Design the shaft that links a pump's drive plate, inside an air chamber, to a yoke outside. Distances run outward from the plate's outer face.

- Plate: 6.35 mm thick with a 12 mm hole. The joint must be airtight. Behind the plate is a recess 24 mm across and 2.7 mm deep.
- Yoke: 9.53 mm plate, seated at 47.3 mm, held by a sunk M6 x 25 bolt. The shaft must be held from turning meanwhile.
- A seal for a 12 mm rod runs on it between 4.2 and 34.5 mm. At the inward stop, the bush outside the seal ends at 40.95 mm. Both go on over the yoke end.
- Worst load: 0.5 MPa of air on 6,391 mm² of plate, pulling the shaft inward against the yoke.
- 183 strokes of 21 mm a minute; other bushes take the side load.
- Dry air inside, traces of acid fumes outside.
- 1,600 a year.

The air pulls with 0.5 x 6,391 = 3.2 kN. A head 19 mm across and 2.5 mm thick takes this behind the plate, so the weld round it only has to seal. The head fits the recess, with 2.5 mm all round for the weld.

I turn the shaft from 304 stainless, which welds well and resists the fumes, and grind the sliding length. It measures 11.98 mm for the seal.

The yoke end is tapped M6, 18 mm deep; the bolt reaches in about 16 mm. Two flats, 10 mm apart, hold the shaft while the bolt is tightened. They are cut on a neck of 11.2 mm, so their edges lie below the sealing diameter and can't scratch the seal as it goes on. A 1.3 mm taper leads it up to full size. The full diameter ends at 41 mm, just outside the bush at the inward stop.

The weakest section is at the flats, round the thread: 3,200 / 66 = 48 MPa.

The part in OpenSCAD (millimetres):

```openscad
// Shaft.

$fn = 96;

STROKE = 27;  // between the stops, which only a missed signal reaches
PLATE_T = 6.35;
F7 = 0.02;
BOSS_AT = 123.2;
STOP_AT = BOSS_AT + PLATE_T;
HEAD_AT = 15;
FOLDS = 10;
WEB = 1;
GAP = 1.6;
// lengths along the bellows behind the plate, which set where the plate lies
LIP_T = 9.1;
LIP_NECK = 7.3;
END_NECK = 4.6;
END_T = 3;
FOLD_PITCH = 2 * (WEB + GAP);
FOLDS_FROM = LIP_T + LIP_NECK;
FOLDS_TO = FOLDS_FROM + FOLDS * FOLD_PITCH - GAP;
BELLOWS_L = FOLDS_TO + END_NECK + END_T;
PLATE_AT = HEAD_AT + BELLOWS_L;
SHAFT_D = 12;
SHAFT_AT = PLATE_AT + PLATE_T;
SHAFT_TAP = 18;
SHAFT_DRILL = 21;
SHAFT_HEAD_D = 19;
SHAFT_HEAD_T = 2.5;
// the flats lie under the sealing diameter, and stop short of the bush
SHAFT_NECK_D = 11.2;
SHAFT_AF = 10;
SHAFT_FLAT = 5;
LEAD_IN = 1.3;
YOKE_AT = STOP_AT + STROKE / 2;
SHAFT_L = YOKE_AT - SHAFT_AT;
eps = 0.01;

// [diameter, depth] steps down from the origin.
module bore(steps) {
    for (s = steps)
        translate([0, 0, -s[1]])
            cylinder(d = s[0], h = s[1] + eps);
}

module spanner_flats(across, top, length, count = 2) {
    for (i = [0 : count - 1])
        rotate([0, 0, i * 360 / count])
            translate([across / 2, -across, top - length])
                cube([across, 2 * across, length + eps]);
}

r = (SHAFT_D - F7) / 2;
neck = SHAFT_NECK_D / 2;
head = -PLATE_T - SHAFT_HEAD_T;

difference() {
    rotate_extrude()
        polygon([
            [0, head],
            [SHAFT_HEAD_D / 2, head],
            [SHAFT_HEAD_D / 2, -PLATE_T],
            [r, -PLATE_T],
            [r, SHAFT_L - SHAFT_FLAT - LEAD_IN],
            [neck, SHAFT_L - SHAFT_FLAT],
            [neck, SHAFT_L],
            [0, SHAFT_L]
        ]);
    translate([0, 0, SHAFT_L])
        bore([[6, SHAFT_TAP], [5, SHAFT_DRILL]]);
    spanner_flats(SHAFT_AF, SHAFT_L, SHAFT_FLAT);
}
```
